- Threaded point on a subframe's rail for a bolted brace that ties the two rear ends together.
- The rail is a closed box, 40 mm deep here, with 3.42 mm walls. Both walls can be pierced in line, and both can be welded to from outside.
- The brace's face lies 8 mm off the rail's road side. Its M10 screw comes from the road.
- Side load: braking puts 11 kN on an arm bush whose line of force is 54° from crosswise, so up to 11 × cos 54° = 6.5 kN reaches the brace.
- The rail's inside is dip painted; outside there is road salt.
- Two per car, 400,000 a year.

A nut on one wall would leave thin sheet to take the brace's tilt. This boss goes through both walls, so they hold it as a couple about 37 mm apart.

The head is 30 mm across and 8 mm high, which puts its face where the brace needs it. The shank is 18 mm and 43 mm long, so its end stands about 3 mm out of the far wall for a weld. Where it enters the rail the side load gives 6,500 × 8 = 52 N·m. With the 10 mm thread inside, the shank's modulus is 518 mm³, so about 100 MPa.

That suits low-carbon C10C wire, which heads and welds well. The head is only 1.7 times the shank's diameter. After heading, an 8.5 mm hole is drilled right through and tapped M10 to 25 mm from the face.

The part in OpenSCAD (millimetres):

```openscad
/* Rail boss. */

$fn = 96;

END_H = 20;

head = 30;
high = 8;
shank = 18;
long = 2 * END_H + 3;
thread = 10;
deep = 25;
core = 8.5;

eps = 0.01;

module boss_profile() {
    polygon([
        [0, -long], [shank / 2 - 0.5, -long], [shank / 2, 0.5 - long], [shank / 2, 0], [head / 2, 0],
        [head / 2, high - 1], [head / 2 - 1, high], [0, high]
    ]);
}

difference() {
    rotate_extrude() boss_profile();

    translate([0, 0, -long - eps])
        cylinder(d = core, h = long + high + 2 * eps);

    translate([0, 0, high - deep])
        cylinder(d = thread, h = deep + eps);
}
```
